Chips and coolant fall on the middle of an indexing table, where the rotating hub meets a fixed Ø75 column and a lip seal lies just below the surface. Provide a cover for the hub that turns with it, keeps dirt off the seal and hides the joint screws, whose recesses reach Ø142. The hub is Ø170 with a flat top, a Ø95 bore with 3.5 mm free above the seal, and three M6 threads on Ø152. A dial with a Ø170 bore must pass over the part. The column may lean by 0.05 mm under load and must not be touched. Volume is 150 pieces a year.

A second rubbing seal would wear on chips, so I close the gap without touching. The bore is Ø75.6, which leaves 0.3 round the column, ample for a 0.05 lean. Two grooves in it, Ø82 × 4, are packed with grease. The grease shuts the gap and keeps the lip seal below supplied. A shallow Ø80 mouth opens at the top.

The gap is only as even as the cap is central, so a 3 mm pilot locates it in the hub's Ø95 bore. The outside is Ø169.5, just under the hub, so the dial slips over. At that size it covers the joint screws completely.

I turn it from C45 hollow bar, 15 thick above the hub, which lets the M6 heads sink below the surface. Two M5 threads take jacking screws, as the grease and the close pilot make it hard to lift.

CAD program (CadQuery, mm):

```python
"""Hub cap."""

import cadquery as cq

EDGE = 0.5
PITCH = {4: 0.7, 5: 0.8, 6: 1, 8: 1.25, 10: 1.5, 12: 1.75, 14: 2}
CLEAR = {4: 4.5, 5: 5.5, 6: 6.6, 8: 9, 10: 11, 12: 13.5}
COUNTERBORE = {6: (11, 7), 8: (14.5, 8.5), 12: (20, 13)}
POST_SEAL = (75, 95, 10)  # packed with grease between its lips
CAP_D, CAP_T, CAP_PCD, CAP_JACK = 169.5, 15, 152, 30
CAP_PILOT = 3
CAP_MOUTH, CAP_BORE = 3, 75.6  # under a shallow mouth the cap closes in on the post, and keeps chips and coolant off the post seal
CAP_GROOVE, CAP_GROOVES_Z = (82, 4), (-1, 5)  # two grooves packed with grease shut that gap and feed the seal's lips: diameter, width, and where each begins
OUTPUT_BORE = 80


def sunk(d):
    """The radius of the countersink at the mouth of a thread."""
    return d / 2 + PITCH[d] / 4


def rims(part, *circles):
    """The round edges of a turned piece, each named by its diameter and height."""
    return part.edges("%CIRCLE").filter(
        lambda e: any(abs(2 * e.radius() - d) < 0.2 and abs(e.Center().z - z) < 0.01 for d, z in circles)
    )


cap = cq.Workplane("XY").circle(CAP_D / 2).extrude(CAP_T)
cap = cap.union(cq.Workplane("XY").circle(POST_SEAL[1] / 2 - 0.05).extrude(-CAP_PILOT))
cap = cap.faces(">Z").workplane(origin=(0, 0, CAP_T)).cboreHole(CAP_BORE, OUTPUT_BORE, CAP_MOUTH)
for z in CAP_GROOVES_Z:
    cap = cap.cut(cq.Workplane("XY", origin=(0, 0, z)).circle(CAP_GROOVE[0] / 2).extrude(CAP_GROOVE[1]))
cap = rims(
    cap, (CAP_D, 0), (CAP_D, CAP_T), (OUTPUT_BORE, CAP_T), (CAP_BORE, -CAP_PILOT), (POST_SEAL[1], -CAP_PILOT)
).chamfer(EDGE)
cap = (
    cap.faces(">Z")
    .workplane(origin=(0, 0, CAP_T))
    .polarArray(CAP_PCD / 2, 0, 360, 3)
    .cboreHole(CLEAR[6], COUNTERBORE[6][0], COUNTERBORE[6][1])
)
cap = (
    cap.faces(">Z")
    .workplane(origin=(0, 0, CAP_T))
    .polarArray(CAP_PCD / 2, CAP_JACK, 360, 2)
    .cskHole(5, 2 * sunk(5), 90)  # M5 for jacking screws
)

result = cap
```
